- Needed: 100 a year. It joins a robot's sliding box tube to the housing that rolls its gripper.
- Datum: roll axis, z = 0 on the housing's rear face, z forward, x up.
- Housing: x from −42 to 79, y ±42, corners 6; M5 threads at x = −35 and 72, y = ±35.
- Tube: 64 (y) × 44 (x) inside, extruded, so its bore scatters by some tenths; wall 3; it ends at z = −8. Countersunk M4 holes in both y walls at x = ±14, z = −20 and −56.
- A slip ring, 21.9 across, reaches back to z = −14 and must not turn.
- With the slide shut, a 10 mm screw on the axis reaches forward to z = −15.
- Load: 60 N m of bending in the x–z plane and 35 N m about the axis.
- Outdoors, wet.

The tube is a rectangle and the housing a larger one, offset upward, so the part is a flange with a spigot, milled from one block of 6061-T6. The flange copies the housing's outline and is 8 mm thick, which fills the space between tube end and housing.

The spigot is 63.6 × 43.6 mm, 0.4 mm under the nominal bore to allow for the scatter, and 60 mm long. That length takes both rows of M4 screws, 36 mm apart. The bending becomes a couple of 60 / 0.036 = 1,670 N between the rows, about 420 N a screw. A single row would have only the 28 mm between its own screws as a lever, or about 1,070 N a screw.

A 22 mm bore runs right through. Its front end holds the slip ring, and the rest clears the drive screw when the slide is shut. An M4 set screw, reached down a 4.5 mm hole from the underside, stops the slip ring from turning.

The part in CadQuery (millimetres):

```python
"""Wrist adaptor."""

import cadquery as cq

PITCH = {2: 0.4, 3: 0.5, 4: 0.7, 5: 0.8, 6: 1, 8: 1.25, 10: 1.5}
CLEAR = {2: 2.4, 3: 3.4, 4: 4.5, 5: 5.5, 6: 6.6, 8: 9, 10: 11}
TUBE_PLAY = 0.4


def grid(xs, ys):
    return [(x, y) for x in xs for y in ys]


def both(*values):
    return [s * v for v in values for s in (-1, 1)]


SLIDE_END = 425
SLIDE_W, SLIDE_H, SLIDE_T = 70, 50, 3
NUT_AT = 248
HOUSING_AT = 433
HOUSING_R = 42
HOUSING_TOP, HOUSING_SCREWS = 79, grid((-35, 72), both(35))


def tap(face, points, m, depth):
    """A blind thread, and the tap drill's run beyond it."""
    thread = face.pushPoints(points).circle(m / 2).extrude(depth)
    run = face.pushPoints(points).circle((m - PITCH[m]) / 2).extrude(depth + 2 * PITCH[m], combine=False)
    return thread.union(run)


NUT_L = 20
SPIGOT_L, SPIGOT_EDGE = 60, 12  # two rows of screws bear the gripper's overhang
SLIDE_SCREWS = (NUT_AT + NUT_L / 2, SLIDE_END - SPIGOT_EDGE, SLIDE_END - SPIGOT_L + SPIGOT_EDGE)


def slide_plug(z0, z1, rows):
    w = SLIDE_W - 2 * SLIDE_T - TUBE_PLAY
    plug = (
        cq.Workplane("XY", origin=(0, 0, z0))
        .rect(SLIDE_H - 2 * SLIDE_T - TUBE_PLAY, w)
        .extrude(z1 - z0)
        .edges("|Z")
        .fillet(1)
    )
    screws = tap(cq.Workplane("XZ", origin=(0, w / 2, 0)), grid(both(14), rows), 4, 11)
    return plug.cut(screws).cut(screws.mirror("XZ"))


def housing_outline(z0, z1):
    return (
        cq.Workplane("XY", origin=((HOUSING_TOP - HOUSING_R) / 2, 0, z0))
        .rect(HOUSING_TOP + HOUSING_R, 2 * HOUSING_R)
        .extrude(z1 - z0)
        .edges("|Z")
        .fillet(6)
    )


plug = slide_plug(SLIDE_END - SPIGOT_L - HOUSING_AT, SLIDE_END - HOUSING_AT, [z - HOUSING_AT for z in SLIDE_SCREWS[1:]])
bore = cq.Workplane("XY").circle(22 / 2).extrude(-(HOUSING_AT - SLIDE_END + SPIGOT_L))
side = cq.Workplane("YZ", origin=(-HOUSING_R, 0, -4))

result = (
    housing_outline(SLIDE_END - HOUSING_AT, 0)
    .union(plug)
    .cut(bore)
    .cut(side.circle(CLEAR[4] / 2).extrude(21, combine=False))
    .cut(side.circle(4 / 2).extrude(HOUSING_R, combine=False))  # the slip ring's set screw
    .cut(cq.Workplane("XY").pushPoints(HOUSING_SCREWS).circle(CLEAR[5] / 2).extrude(-8))
)
```
